Four posts carry an open serving tray above a robot. You have the front pair, 2,000 pieces a year. Height zero is the post's foot.

The foot stands on a step in a plastic socket, which supports the post up to height 21. The socket's bore will be made to suit you, up to 18 mm. An M5 thumb screw crosses the socket at height 11, through a plain 5.5 mm hole, and must hold the post, so that staff can lift the tray off without tools. The tray's underside is at height 119; a countersunk M5 screw comes down through it and reaches 8 mm into the post.

A 250 N lean on the tray's corner can put 360 N on one post. Allow 30 N sideways at the tray as well. The posts are in full view, next to food, and are wiped daily.

A visible post beside food, wiped every day, should need no coating that can chip. I turn it from stainless steel 304 and polish it to the look of chrome.

It is a plain round bar, 16 mm across and 119 mm long, with 0.8 mm chamfers that ease it into the socket. The diameter leaves 5.5 mm of steel on each side of both M5 holes.

The sideways load bends it most at the socket's mouth: 30 x 98 = 2.9 N m, or about 7 MPa. Straight down, 360 N on the section at the cross hole gives 3 MPa. Strength is no issue.

The top has an M5 thread 12 mm deep for the tray's screw, with the drill running 4 mm further for the tap. The cross hole for the thumb screw is tapped M5 right through at height 11, so the post can be put in either way round.

The part in CadQuery (millimetres):

```python
"""Front post."""

import math
import cadquery as cq

HEAD_X = -38  # middle of the tray
TOP_Z = 933
TOP_SLOPE = 15.5
POST_X = (HEAD_X + 90, HEAD_X - 90)
TRAY_Z = 1040
POST_D = 16
POST_SEAT = 13
PIN_H = 24
RING_SCREW = (5, 20)


def tan(degrees):
    return math.tan(math.radians(degrees))


def top_z(x):
    return round(TOP_Z - (x - HEAD_X) * tan(TOP_SLOPE))


def post_length(x):
    return TRAY_Z - top_z(x) - POST_SEAT


STUD_TAP = 12
DRILL_ON = 4
BAR_EDGE = 0.8


def tapped(body, d, depth):
    """Blind threads, each with its pilot hole running on."""
    pilot = {4: 3.3, 5: 4.2, 6: 5}[d]
    return (
        body.faces(">Z").workplane(origin=(0, 0, 0)).hole(d, depth)
        .faces(">Z").workplane(origin=(0, 0, 0)).hole(pilot, depth + DRILL_ON)
    )


def round_bar(d, length, edge=BAR_EDGE):
    return cq.Workplane("XY").circle(d / 2).extrude(length).faces("|Z").edges().chamfer(edge)


x = POST_X[0]

piece = tapped(round_bar(POST_D, post_length(x)), 5, STUD_TAP)
ring_hole = (
    cq.Workplane("XZ", origin=(0, 0, PIN_H - POST_SEAT))
    .circle(RING_SCREW[0] / 2)
    .extrude(POST_D, both=True)
)

result = piece.cut(ring_hole)
```
